- Middle gear of a pool cleaner's two-stage reduction, between a water turbine and the final gear.
- Turbine pinion: module 1, 17 teeth. Final gear: module 1, 79 teeth. They share one axis, 48 mm from this gear's.
- Datum: the inner bearing's face; positions run outward from it.
- Turbine disc, 42 mm radius: 2.5 to 14 mm. Its pinion: 14 to 20 mm. Final gear: 21.5 to 25.5 mm.
- The gear rides on a 6 mm steel pin. A clip on the pin ends at 0.85 mm, and the outer bearing starts at 27.3 mm. Only that bearing's inner ring, 10.2 mm across, may be touched.
- 140 rpm; 0.28 N m when the drive jams.
- Flooded with chlorinated water and fine sand; one per cleaner, 60,000 a year.

A 48 mm centre distance at module 1 settles the teeth: 79 to meet the turbine's pinion and 17 to drive the final gear. I mould both in one piece of acetal, which runs in water without grease.

At the jam the small teeth carry 0.28 / 0.0085 = 33 N. With the load at a tooth's tip, 30 N of it acts across the tooth, 2.1 mm above the root. With sharp root corners the tooth would be 1.43 mm thick there, so over the final gear's 4 mm face that would be 6 × 30 × 2.1 / (4 × 1.43²) = 46 MPa. Acetal yields at about 60 MPa, but sharp corners raise the stress further, and repeated jams could crack the teeth there. So the small teeth have root radii of 0.3 mm, which also bring the 46 MPa down to about 39 MPa: the worst section lies in the radii, 1.5 mm thick and 1.95 mm below the load, and 6 × 30 × 1.95 / (4 × 1.5²) = 39. A radius of this size still raises the stress about 1.3 times, to 1.3 × 39 = 51 MPa, which is below yield. The final gear's tips clear the radii by over 0.1 mm. Teeth are thinned by 0.15 mm, which leaves 0.3 mm of backlash with a like mate.

The large wheel has a 4 mm rim on a 2 mm web, so it cools evenly and stays round.

A long hub reaches back past the turbine disc to the clip. The disc comes within 6 mm of this axis, so the hub is held to 5 mm radius or less. The hub fills the room between clip and bearing with 0.25 mm of play in all.

The plastic enters through the hub's end, so no tooth carries a gate.

The model, in CadQuery:

```python
"""Compound gear.

z runs outward from the large wheel's inner face, which lies 15.5 mm from the inner bearing's face.
The constants for places along the axis count from the cleaner's middle; there the bearing's face is at 39 (BAY_IN).
"""

import math
import cadquery as cq

SHAFT_D = 6
SMALL_W = 5
COLLAR_R = 4.7  # shoulders that bear on an inner ring only
CLIP_GROOVE = 0.75
MODULE, PINION, GEAR, BACKLASH = 1, 17, 79, 0.3  # two equal stages
ROOT_R = 0.3  # at the roots of the small teeth, which would crack from sharp corners
PIN_X = 33.7
PIN_GROOVE = 5.4
COMPOUND_X, FINAL_X, GEAR_W = 54.5, 60.5, 4
BAY_IN = 39
BAY_OUT = 66
PIN_BEARING_XS = (BAY_IN - SMALL_W, BAY_OUT + 0.3)


def turned(points):
    """A section (radius, height), revolved about the z axis."""
    return cq.Workplane("XZ").polyline(points).close().revolve(360, (0, 0), (0, 1))


def polar(r, degrees):
    return r * math.cos(math.radians(degrees)), r * math.sin(math.radians(degrees))


def gear_outline(teeth, z, turn=0):
    """Involute teeth, 20 degrees, with one tooth at the angle turn."""
    pitch = MODULE * teeth / 2
    base, tip, root = pitch * math.cos(math.radians(20)), pitch + MODULE, pitch - 1.25 * MODULE

    def involute(r):
        a = math.acos(min(base / r, 1))
        return math.tan(a) - a

    def half(r):
        return math.degrees((math.pi * MODULE / 2 - BACKLASH / 2) / (2 * pitch) + involute(pitch) - involute(r))

    foot = max(base, root)
    middle = (foot + tip) / 2
    outline = cq.Workplane("XY", origin=(0, 0, z)).moveTo(*polar(foot, turn - half(foot)))
    for k in range(teeth):
        mid = turn + k * 360 / teeth
        here, there = mid + half(foot), mid + 360 / teeth - half(foot)
        outline = (
            outline.threePointArc(polar(middle, mid - half(middle)), polar(tip, mid - half(tip)))
            .lineTo(*polar(tip, mid + half(tip)))
            .threePointArc(polar(middle, mid + half(middle)), polar(foot, here))
        )
        if foot > root:  # the small teeth: straight feet below the base circle
            outline = outline.lineTo(*polar(root, here)).lineTo(*polar(root, there))
        outline = outline.lineTo(*polar(foot, there))
    return outline.close()


def gear_dish(z0, z1, hub):
    return turned([(hub, z0), (MODULE * GEAR / 2 - 4, z0), (MODULE * GEAR / 2 - 3.9, z1), (hub - 0.1, z1)])


start = PIN_X + PIN_GROOVE + CLIP_GROOVE + 0.1 - COMPOUND_X
end = PIN_BEARING_XS[1] - 0.15 - COMPOUND_X
bore = SHAFT_D / 2 + 0.03  # a slip fit on the pin, under wheel and pinion

wheel = gear_outline(GEAR, 0, 180).extrude(GEAR_W).cut(gear_dish(GEAR_W - 2, -1, 1))

pinion = (
    gear_outline(PINION, GEAR_W)
    .extrude(FINAL_X - COMPOUND_X + 0.3)
    .edges("|Z")
    .filter(lambda e: math.hypot(e.Center().x, e.Center().y) < MODULE * (PINION / 2 - 1))
    .fillet(ROOT_R)
)

collars = turned([
    (0, start),
    (COLLAR_R, start),
    (COLLAR_R + 0.3, GEAR_W - 1),
    (COLLAR_R, GEAR_W - 1),
    (COLLAR_R, end),
    (0, end),
])

pin_hole = turned([
    (0, start - 1),
    (bore + 0.16, start - 1),
    (bore, -0.2),
    (bore, end - 0.5),
    (bore + 1, end + 0.5),
    (0, end + 0.5),
])

result = wheel.union(pinion).union(collars).cut(pin_hole)
```
